Two 20 × 32 × 7 mm ball bearings carry the pan axis of a small camera head, and this piece keeps their inner rings apart on a 20 mm spindle while a locknut clamps the stack. The gap is nominally 23.015 mm but varies with each housing and bearing pair, and the piece must end up 0.015 mm shorter than the gap measured with the end play taken up, so that clamping preloads the bearings. The inner rings are 23.8 mm across at their faces, the fixed housing around has a 29 mm bore, and 30 a year are needed.

The length matters to hundredths and differs from head to head. Holding it by tolerance alone would mean grinding the housing and matching the bearings. At 30 a year it is easier to gauge each housing with its own bearings and face this ring to suit. A ring turned to 23.0 mm, the finished length for the nominal gap, would be too short for any gap over 23.015 mm. So the model is the blank, 23.3 mm long, which serves gaps up to 23.315 mm. It is faced at one end to the measured length, and that end's edges are broken again.

That makes it a plain ring turned from 6061 tube, which faces quickly. The 20.2 mm bore slides over the spindle without locating on it. The outside is 23 mm: it stays within the 23.8 mm inner rings, so it can't rub on the outer rings or seals, and it clears the housing by 3 mm. The wall is 1.4 mm. Edges are broken by only 0.2 mm, which leaves a 1 mm wide flat face to press on each ring.

The model, in FreeCAD:

```python
"""Bearing spacer, as a blank with stock on its length. Faced to measure for each head, to 0.015 under the gap that the inner rings leave when their end play is taken up; the locknut then preloads both bearings."""

import FreeCAD as App
import Part
from FreeCAD import Vector

PAN_BEARING = (20, 32, 7)  # 6804
LOWER_BEARING, UPPER_BEARING = 206, 236
FACING_STOCK = 0.3  # on the blank, over the finished length for the nominal gap; faced off at one end, whose edges are then broken again

JOURNAL = PAN_BEARING[0]
length = UPPER_BEARING + FACING_STOCK - (LOWER_BEARING + PAN_BEARING[2])
outside = (JOURNAL + 3) / 2
inside = (JOURNAL + 0.2) / 2
edge = 0.2  # the lead-in chamfer on its edges

# The section as (radius, z), with chamfers
points = [
    (outside - edge, 0),
    (outside, edge),
    (outside, length - edge),
    (outside - edge, length),
    (inside + edge, length),
    (inside, length - edge),
    (inside, edge),
    (inside + edge, 0),
]
section = Part.Face(Part.makePolygon([Vector(r, 0, z) for r, z in points + points[:1]]))

result = section.revolve(Vector(0, 0, 0), Vector(0, 0, 1), 360)
Part.show(result)
```
